One lamination for the stator of a servo motor; the stack is 64 mm long. All positions are from the shaft axis.

Outside, the stack is held by friction alone in an aluminium housing bored Ø90 H7, which reaches 127 °C. The torque peaks at 22.5 Nm. Inside turns a rotor of Ø52.

Twelve teeth each carry a coil of 38 turns of 1.0 mm wire, laid by a needle through the slot mouth. Each slot also takes a 0.25 mm liner. A tooth's flux peaks at 0.67 mWb and alternates at 375 Hz.

Insulating end rings have four pegs of Ø2.06, pressed in at radius 42 on the middles of the teeth at 0°, 90°, 180° and 270°. A Ø3 fixture pin sets the stack's angle at radius 44.6, 240°. We need 549,000 sheets a year.

At 375 Hz thin sheet keeps eddy losses down, so I take M270-35A, 0.35 mm thick. More than half a million a year pay for a progressive die.

The outside is Ø90.18, so the stack is 0.145 to 0.18 mm tight in its seat. At 127 °C the aluminium grows away by about 0.106 mm, and some grip is always left.

The bore of Ø53 leaves a 0.5 mm running gap. Teeth 7 mm wide carry 0.67 mWb / (7 × 64 mm²) = 1.5 T. The yoke carries half of that flux and is 4.2 mm deep at its thinnest, which gives 1.2 T.

The slot mouths are 3 mm wide for the needle, and sloping shoes hold the coils back. Slot corners have 0.5 mm radii, so the liner lies against them. Four Ø2 holes grip the pegs, and one round notch in the rim takes the fixture pin.

The model, in build123d:

```python
"""Stator sheet. Electrical steel, insulated and bonded by its baked varnish."""

import math
from build123d import *

CORE_DRAFT = 1.8
SLOTS = 12
SHEET_T = 0.35  # over its varnish
STATOR_D = 90
SHRINK = 0.18
INDEX_NOTCH = (44.6, 240, 3)  # radius, angle, diameter: the shrinking fixture clocks the stack by it, and the housing by its dowel hole
STATOR_BORE = 53
TOOTH_W = 7
SHOE_AT = 28.3
SHOE_TIP_AT = 27
YOKE_AT = 39.5
SLOT_OPENING = 3
SLOT_R = 0.5
PEGS = 4
PEG_R = 42
PEG_HOLE_D = 2


def polar(r, degrees):
    return (r * math.cos(math.radians(degrees)), r * math.sin(math.radians(degrees)))


def lean(depth, degrees=CORE_DRAFT):
    return depth * math.tan(math.radians(degrees))


def mirrored(half):
    return [*half, *[(x, -y) for x, y in reversed(half) if abs(y) > 1e-9]]


INDEX_AT = polar(*INDEX_NOTCH[:2])
HALF_SLOT = 180 / SLOTS


def beside_tooth(u, v):
    """A point u along a tooth and v off its middle, seen from the slot beside it, which lies along x."""
    point = Vector(u, v).rotate(Axis.Z, -HALF_SLOT)
    return (point.X, point.Y)


SHOE_W = 2 * (lean(SHOE_TIP_AT, HALF_SLOT) - SLOT_OPENING / 2 / math.cos(math.radians(HALF_SLOT)))
SLOT_HALF = [beside_tooth(SHOE_TIP_AT, SHOE_W / 2), beside_tooth(SHOE_AT, TOOTH_W / 2), beside_tooth(YOKE_AT, TOOTH_W / 2), beside_tooth(YOKE_AT, lean(YOKE_AT, HALF_SLOT))]
SLOT = mirrored([(STATOR_BORE / 2 - 1.5, -SLOT_OPENING / 2), *SLOT_HALF])

with BuildPart() as sheet:
    with BuildSketch():
        Circle((STATOR_D + SHRINK) / 2)
        Circle(STATOR_BORE / 2, mode=Mode.SUBTRACT)
        with BuildSketch(mode=Mode.PRIVATE) as slot:
            Polygon(*SLOT, align=None)
            fillet([v for v in slot.vertices() if abs(v.Y) > SLOT_OPENING or v.X > YOKE_AT], SLOT_R)
        with PolarLocations(0, SLOTS, start_angle=HALF_SLOT):
            add(slot.sketch, mode=Mode.SUBTRACT)
        with PolarLocations(PEG_R, PEGS):
            Circle(PEG_HOLE_D / 2, mode=Mode.SUBTRACT)
        with Locations(INDEX_AT):
            Circle(INDEX_NOTCH[2] / 2, mode=Mode.SUBTRACT)
    extrude(amount=-SHEET_T)

result = sheet.part
```
